- Covers the service opening in a picker's cast lid and carries the socket through which all its motors are fed.
- Datum: the opening's centre, y along the socket.
- The opening is 120 mm across. Round it lies a seat 154 mm across, 2 mm below the lid's surface, with four M4 threads on a 136 mm circle at 45° to y.
- The socket is a size 16B housing: flange 43 × 113 mm, body below it 34 × 80 mm, M4 screws at x = ±16, y = ±51.5 that reach 6 mm below the flange.
- The motors' leads are drawn up through the opening and connected before the hatch is closed.
- Plugging pushes and pulls with about 150 N.
- IP40, constant shaking.
- 200 a year.

A round disc fits the bored seat and costs the casting nothing but turns of a cutter. At 150 mm it has 2 mm of room all round and overlaps the opening by 15 mm.

The socket's body passes through a window 35 × 82 mm, covered by the housing's flange. Its four screws are threaded straight into the sheet: 4.76 mm holds nearly seven turns of M4, so nobody has to reach under the hatch for nuts. The screw ends stick out 1.2 mm, but they lie 54 mm from the centre, inside the 60 mm radius of the opening, and touch nothing.

Four 4.5 mm holes on the 136 circle hold the disc down, clear of the housing's corners. Sheet this thick hardly bends under 150 N, so the plug goes home squarely.

Mild steel, laser cut, drilled and tapped in a jig, then zinc plated.

The part in CadQuery (millimetres):

```python
"""Lid hatch."""

import cadquery as cq

CLEAR = {3: 3.4, 4: 4.5, 5: 5.5, 6: 6.6, 8: 9, 10: 11, 12: 13.5, 16: 17.5}
HATCH_D = 150
HATCH_PCD = 136
PANEL_THICK = 4.76

INLET_BOLTS = [(x, y) for x in (-16, 16) for y in (-51.5, 51.5)]

inlet_window = cq.Sketch().rect(35, 82).vertices().fillet(3)    # cut-out for a size 16B connector housing

result = (
    cq.Workplane("XY")
    .circle(HATCH_D / 2)
    .extrude(PANEL_THICK)
    .faces(">Z")
    .workplane(origin=(0, 0, PANEL_THICK))
    .placeSketch(inlet_window)
    .cutThruAll()
    # hatch screws
    .faces(">Z")
    .workplane(origin=(0, 0, PANEL_THICK))
    .polarArray(HATCH_PCD / 2, 45, 360, 4)
    .hole(CLEAR[4])
    # inlet screws, M4 threads at their full diameter
    .faces(">Z")
    .workplane(origin=(0, 0, PANEL_THICK))
    .pushPoints(INLET_BOLTS)
    .hole(4)
)
```
